Two rockers, one each side of the arm, guide the bucket cylinder's rod end on our toy excavator. This is the left one. The datum is its pivot; x is rearwards, y up, depth outwards from the arm's middle.

At the pivot the rocker must turn a shaft, 9 mm across with two upright flats 7 mm apart, that ends at depth 17. A 4 mm pin runs through it. A second 4 mm pin at (-38.5, -8) carries rod and bucket link; the link reaches depth 14.1, but 16.6 from 36.6 mm along it towards the bucket. The bucket's ears, from depth 16.7 outwards, swing past the rocker's lower end. Both pins have heads 6.6 mm across and 1.6 high, which bear at depth 19.8 and shouldn't catch fingers.

The arm's side is at 14.0. At (1.5, -20) it has a 7.5 mm boss out to 16.4. The rocker swings from -49 to +26 degrees, anticlockwise positive with x to the right, and must clear that boss. Allow 60 N along the line between the pins. 20,000 a year, used in sand.

The shaft's seat decides the material. With a 12 mm wide end round a 9.06 mm hole, only about 1.5 mm is left each side. In the 2 mm plate 60 N gives 60 / (2.94 x 2) = 10 MPa there, repeated at every stroke, so I take glass-filled nylon.

The plate lies from depth 14.3 to 16.3, just clear of the arm and of the link's narrow part. A second layer, 1.8 mm thick, stiffens it between the pins. Bosses carry on to 19.8, where the pin heads bear, and a 1.2 mm collar round each head leaves little edge to catch.

The seat has two flats and ends at 17. Beyond it the hole is 4.2 mm for the pin. A tail runs down from the plate to 35.5 mm from the second pin, which is 1.1 short of the link's wide end, and it passes 0.4 inside the bucket's ears. Its edge is notched at 4.3 mm radius where the arm's boss passes, with 5 degrees to spare past the end of the swing. It is moulded, parted at the inner face.

The model, in CadQuery:

```python
"""Rocker left."""

import math
import cadquery as cq

PIN_BORE = 4.2
WRIST = (-298.5, 117.0)
ROCKER_PIN = (-300.0, 137.0)
ROD_PIN = (-338.5, 129.0)
ROCKER_RANGE = (-49, 26)
PIN_SEAT_Z = 19.6
ROCKER_Z = (14.3, 16.3)
CAM_D = 9.0
CAM_FLATS = 7.0
CAM_END = 17.0


def towards(angle, length=1.0, start=(0, 0)):
    return start[0] + length * math.cos(math.radians(angle)), start[1] + length * math.sin(math.radians(angle))


def less(point, origin):
    return point[0] - origin[0], point[1] - origin[1]


def bearing(start, end):
    return math.degrees(math.atan2(end[1] - start[1], end[0] - start[0]))


def around(*discs):
    """Corners (x, y, fillet) of the outline that wraps discs (x, y, r) anticlockwise; (x, y, 0, r) is a corner with a fillet."""
    ways = [bearing(a, b) + math.degrees(math.asin((a[2] - b[2]) / math.dist(a[:2], b[:2]))) for a, b in zip(discs, discs[1:] + discs[:1])]
    corners = []
    for k, (x, y, r, *blend) in enumerate(discs):
        if r:
            sweep = (ways[k] - ways[k - 1]) % 360
            reach = r / math.cos(math.radians(sweep / 2))
            corners.append((*towards(ways[k - 1] - 90 + sweep / 2, reach, (x, y)), r))
        else:
            corners.append((x, y, blend[0] if blend else 0))
    return corners


def outline(corners, z, inset=0.0):
    """The closed wire at height z through anticlockwise corners (x, y, fillet), drawn inset further in."""
    points = [cq.Vector(x, y, 0) for x, y, _ in corners]
    sketch = cq.Workplane("XY", origin=(0, 0, z))
    for k, (_, _, radius) in enumerate(corners):
        come = (points[k] - points[k - 1]).normalized()
        go = (points[(k + 1) % len(points)] - points[k]).normalized()
        turn = math.atan2(come.cross(go).z, come.dot(go))
        tip = points[k] + cq.Vector(0, 0, 1).cross(come + go) * (inset / (1 + come.dot(go)))
        if radius:
            radius -= inset * math.copysign(1, turn)
        leg = radius * math.tan(abs(turn) / 2)
        start, end = tip - come * leg, tip + go * leg
        sketch = sketch.lineTo(start.x, start.y) if k else sketch.moveTo(start.x, start.y)
        if radius:
            middle = tip + (go - come).normalized() * (radius * (1 / math.cos(turn / 2) - 1))
            sketch = sketch.threePointArc((middle.x, middle.y), (end.x, end.y))
    return sketch.close()


def boss(places, d, z0, z1, draft):
    """Round pads, d across at z0 and narrowing toward z1."""
    height = abs(z1 - z0)
    way = cq.Vector(0, 0, math.copysign(1, z1 - z0))
    far = d / 2 - height * math.tan(math.radians(draft))
    return cq.Workplane("XY").newObject(
        [cq.Solid.makeCone(d / 2, far, height, cq.Vector(x, y, z0), way) for x, y in places]
    )


def bore(places, d, z0, z1):
    return cq.Workplane("XY", origin=(0, 0, z0)).pushPoints(places).circle(d / 2).extrude(z1 - z0)


def lead_in(places, d, z, way, size=0.4):
    """A chamfer at the mouth of a hole that runs from z along way."""
    return boss(places, d + 2 * size, z, z + way * (size + 0.1), 45)


def eye_bores(body, places, inside, face):
    """Short bores for a pin, with a lead-in at each mouth."""
    return (
        body.cut(bore(places, PIN_BORE, inside - 1, face + 1))
        .cut(lead_in(places, PIN_BORE, face, -1))
        .cut(lead_in(places, PIN_BORE, inside, 1))
    )


ORIGIN = [(0, 0)]

tip = less(ROD_PIN, ROCKER_PIN)
inner, outer = ROCKER_Z
seat = PIN_SEAT_Z + 0.2
top = [(0, 0, 6), (-21, 10.5, 0, 40), (*tip, 6)]
pins = [(0, 0), tip]

plate = outline(around(*top, (-21, -35, 0, 3), (-14.5, -35, 0, 3), (-10.5, -24, 0)), inner).extrude(outer - inner)

# clears the arm's boss to 5 degrees past the end of the swing
notch = [towards(bearing(ROCKER_PIN, WRIST) - ROCKER_RANGE[1] - past, math.dist(ROCKER_PIN, WRIST)) for past in (-12, 5)]
plate = plate.cut(
    cq.Workplane("XY", origin=(0, 0, inner))
    .center((notch[0][0] + notch[1][0]) / 2, (notch[0][1] + notch[1][1]) / 2)
    .slot2D(math.dist(*notch) + 2 * 4.3, 2 * 4.3, bearing(*notch))
    .extrude(outer - inner)
)

# raised web, its sides drafted 10 degrees
web = around(*top, (-26, -17.5, 0, 2), (-15, -10.5, 0, 14), (-3.5, -8.5, 0, 3))
foot = outline(web, outer, 0.3).val()
crest = outline(web, outer + 1.8, 0.3 + 1.8 * math.tan(math.radians(10))).val()
plate = plate.union(cq.Workplane(obj=cq.Solid.makeLoft([foot, crest], True)))

# pin bosses, each with a rim around its seat
plate = (
    plate.union(boss(pins, 9.6, outer, seat, 3))
    .union(boss(pins, 9.2, seat, seat + 1.2, 10))
    .cut(bore(pins, 7.2, seat, seat + 1.2))
)

# socket for the flatted cam shaft
socket = bore(ORIGIN, CAM_D + 0.06, inner, CAM_END).intersect(
    cq.Workplane("XY", origin=(0, 0, inner)).rect(CAM_FLATS + 0.06, 2 * CAM_D).extrude(CAM_END - inner)
)
plate = plate.cut(socket)

plate = eye_bores(plate, ORIGIN, CAM_END, seat)
plate = eye_bores(plate, [tip], inner, seat)

result = plate
```
